- Case of the removable battery pack of a toy quadcopter, and what the aircraft lands on: 7 N in a hard landing.
- Datum: centre of the aircraft's folded ball, Z up; mm. The ground is at Z 6.3.
- Body: flat underside at Z 18.4, floor top at Z 19.5. Two slots to hold on by, X ±15.25 to ±17.35, 7 wide. A child must free the pack with finger and thumb.
- Cell: 20 (X) x 31 (Y) x 8.5, flat, centred; leads leave at its -X side, Y 14.
- Plug: flange 4.2 x 7.4 x 1 at X -13.6, Y 8.1, top at Z 17.3.
- A cemented lid, 1.05 thick, closes the case flush and needs support at Z 17.3.
- Room: folded propellers pass on all four sides, 17.0 from the centre line at Z 6.3 and 20.3 at Z 18.4.
- 100,000 a year.

The propellers leave a square that widens upward, so the case has four flats leaning 15 degrees, parallel to the blades, with the corners rounded to a 20.9 mm radius. It lands on a 0.6 mm rim. The lean also lets it out of the mould.

ABS, injection moulded, 0.95 mm thick, is springy enough for the latches to be part of the case. Each is a finger 6.4 mm wide and about 1 mm thick, standing free in a gap in the wall. Its square catch hooks 0.6 mm over the body's floor, behind a sloped nose that lets the pack click in. Being square, it holds until both fingers are pinched. Pads on the fingers come out to the flats, where a child can feel them. A groove between the pads lets the mould reach the catch without a slide.

Inside, ribs hold the cell with 0.3 mm of play, and the long walls also carry the lid. A pocket seats the plug's flange, and notches pass the leads.

The model, in CadQuery:

```python
"""Foot."""

import math
import cadquery as cq


def sin(degrees):
    return math.sin(math.radians(degrees))


def cos(degrees):
    return math.cos(math.radians(degrees))


def polar(radius, degrees):
    return radius * cos(degrees), radius * sin(degrees)


BALL_R = 42.5
HEIGHT = 52
HINGE_CIRCLE = 39.7  # from the ball's centre to each hinge
HINGE_FROM_TOP = 38  # degrees down the body's sphere
HINGE_FROM_POD = 67  # degrees down the arm's sphere
FOLD = HINGE_FROM_TOP + HINGE_FROM_POD
SEAM_Z = polar(HINGE_CIRCLE, HINGE_FROM_TOP)[0]  # the shells part at the height of the hinges
KNUCKLE_Z = polar(HINGE_CIRCLE, -HINGE_FROM_POD)[0]
ARM_Z = SEAM_Z - KNUCKLE_Z
CENTRE_Z = HEIGHT - BALL_R - ARM_Z  # ball's centre over the floor
DRAFT = 0.7
HUB_Z, BLADE_DROP = 19.2, 2.6  # top of the hub; the blades lie that far under it
BAY_Z, BOWL_WALL = 18.4, 1.1  # underside of the floor
FLOOR_Z = BAY_Z + BOWL_WALL
PACK_R, PACK_WALL, LID_T, FOOT_RIM, BLADE_ROOM = 20.9, 0.95, 1.05, 0.6, 2.1  # its four flats lie that far from the folded blades' mean plane
CELL_Z = FOOT_RIM + PACK_WALL - CENTRE_Z
PACK_TOP = BAY_Z - 0.02
LID_Z = PACK_TOP - LID_T
CELL_T, CELL_W, CELL_L, CELL_PLAY = 8.5, 20, 31, 0.3
LATCH_W = 6.4
LATCH_T = 1.0
LATCH_BAY = 9
BARB, BARB_W, BARB_H, GRIP_Z = 0.7, 3, 2, (12.5, 16)  # the finger pads rise to the case's flats between these heights
POWER_AT = (-13.6, 8.1)
POWER_FLANGE = (4.2, 7.4)
POWER_FLANGE_T = 1
POWER_FLOAT = 0.2
LEAD_NOTCH, LEAD_Y, LEAD_Z = 1.8, 14, 10.5


def block(x0, x1, y0, y1, z0, z1, taper=DRAFT):
    """A rib or pocket that narrows from z0 toward z1."""
    plane = cq.Plane(((x0 + x1) / 2, (y0 + y1) / 2, z0), (1, 0, 0), (0, 0, z1 - z0))
    return cq.Workplane(plane).rect(abs(x1 - x0), abs(y1 - y0)).extrude(abs(z1 - z0), taper=taper)


def post(at, d, z0, z1, taper=DRAFT):
    """A boss or core pin of diameter d at z1 that thickens toward z0."""
    root = d / 2 + abs(z1 - z0) * sin(taper) / cos(taper)
    cone = cq.Solid.makeCone(root, d / 2, abs(z1 - z0), cq.Vector(*at, z0), cq.Vector(0, 0, z1 - z0))
    return cq.Workplane(obj=cone)


def both_sides(shape):
    return shape.union(shape.rotate((0, 0, 0), (0, 0, 1), 180))


def pocket(at, size, grow, z0, z1, taper=DRAFT):
    """A block round a rectangle of that size, wider by grow on each side at z0."""
    return block(at[0] - size[0] / 2 - grow, at[0] + size[0] / 2 + grow, at[1] - size[1] / 2 - grow, at[1] + size[1] / 2 + grow, z0, z1, taper)


def across(points, width):
    """A profile in the XZ plane, width thick."""
    return cq.Workplane("XZ").polyline(points).close().extrude(width / 2, both=True)


def latch_face(z):
    """The outer face of a latch's finger."""
    return pack_side(CELL_Z) + (z - CELL_Z) * sin(DRAFT)


def pack_side(z, inset=0.0):
    """From the centre line to the pack's flats at that height; they run parallel to the folded propellers."""
    return (HUB_Z - BLADE_DROP - BLADE_ROOM - inset - z * cos(FOLD)) / sin(FOLD)


def pack_shape(inset):
    """The case's outside, or a surface that far inside it."""
    side, low = pack_side(PACK_TOP, inset), CELL_Z - PACK_WALL + inset
    return post((0, 0), 2 * (PACK_R - inset), PACK_TOP, low).intersect(
        block(-side, side, -side, side, PACK_TOP, low, FOLD - 90)
    )


def pack_plan(z, inset):
    side = pack_side(z, inset)
    return cq.Sketch().circle(PACK_R - inset).rect(2 * side, 2 * side, mode="i")


def pack_fittings():
    """The walls round the cell and beside the latches, on which the lid lies, and the plug's seat."""
    wall, rib, low, (x, y) = CELL_W / 2 + CELL_PLAY, PACK_WALL + 0.15, CELL_Z - PACK_WALL, POWER_AT
    seat = y + POWER_FLANGE[1] / 2
    fittings = both_sides(block(wall, wall + rib, -PACK_R, PACK_R, low, LID_Z, 0.5))
    for side in (1, -1):
        fittings = fittings.union(
            both_sides(block(wall + 0.5, PACK_R, side * (LATCH_BAY / 2 - 0.3), side * (LATCH_BAY / 2 + rib - 0.05), low, LID_Z, 0.5))
        ).union(
            both_sides(block(side * CELL_W / 4, side * (CELL_W / 4 + rib), CELL_L / 2 + CELL_PLAY, PACK_R, low, CELL_Z + CELL_T - 1, 0.5))
        )
    fittings = fittings.union(block(-wall - 0.5, -PACK_R, seat - rib, seat, low, LID_Z, 0.5))
    fittings = fittings.cut(pocket(POWER_AT, POWER_FLANGE, POWER_FLOAT, PACK_TOP, LID_Z - POWER_FLANGE_T - 0.05, 0))
    for at in ((-wall - rib / 2, LEAD_Y), (x, seat - rib / 2)):  # ways for the cell's leads
        fittings = fittings.cut(pocket(at, (LEAD_NOTCH, LEAD_NOTCH), 0, PACK_TOP, LEAD_Z))
    return fittings.intersect(pack_shape(PACK_WALL / 2))


def latch_part(profile, width):
    """A profile of that width, with its draft."""
    return across(profile, 2 * width).intersect(
        block(0, 2 * PACK_R, -width / 2, width / 2, CELL_Z - 1, FLOOR_Z + BARB_H + 1, 0.5)
    )


def latch_bay():
    """The gap in the case's wall in which a latch stands free."""
    return block(CELL_W / 2 + 3, PACK_R + 2, -LATCH_BAY / 2, LATCH_BAY / 2, PACK_TOP, CELL_Z, 0.5)


def latch_groove():
    """Between the finger pads, the way by which the mould reaches the barb."""
    catch = FLOOR_Z + 0.05
    return latch_part([(latch_face(CELL_Z), CELL_Z), (PACK_R, CELL_Z), (PACK_R, catch), (latch_face(catch), catch)], BARB_W)


def latch():
    """A finger with two pads and a square catch, 0.7 deep behind a 30 degree lead-in. 4 N on the pads frees it, at 25 MPa."""
    catch, top, pad = FLOOR_Z + 0.05, FLOOR_Z + BARB_H, PACK_TOP - 0.3
    back = [(latch_face(top) - LATCH_T + 0.05, top), (latch_face(CELL_Z) - LATCH_T - 0.1, CELL_Z)]
    finger = latch_part([(latch_face(CELL_Z), CELL_Z), (latch_face(GRIP_Z[0]), GRIP_Z[0]), (pack_side(GRIP_Z[1]), GRIP_Z[1]), (pack_side(pad), pad), (latch_face(pad) + 0.06, pad),
                         (latch_face(catch) - 0.05, catch + 0.5), (latch_face(top) - 0.25, top), *back], LATCH_W)
    barb = latch_part([(latch_face(catch) - 0.5, catch), (latch_face(catch) + BARB, catch), (latch_face(catch) + BARB, catch + 0.35), (latch_face(top) - 0.25, top),
                       (latch_face(top) - 0.5, top)], BARB_W)
    return finger.cut(latch_groove()).union(barb)


def make_foot():
    floor = CELL_Z - PACK_WALL
    plane = cq.Workplane("XY", origin=(0, 0, floor))
    rim = (  # the rim that it lands on
        plane.placeSketch(pack_plan(floor, 0.2)).extrude(-FOOT_RIM)
        .cut(plane.placeSketch(pack_plan(floor, 0.2 + BOWL_WALL)).extrude(-FOOT_RIM))
    )
    return (
        pack_shape(0)
        .cut(pack_shape(PACK_WALL))
        .union(rim)
        .union(pack_fittings())
        .cut(both_sides(latch_bay()))
        .union(both_sides(latch()))
    )


result = make_foot()
```
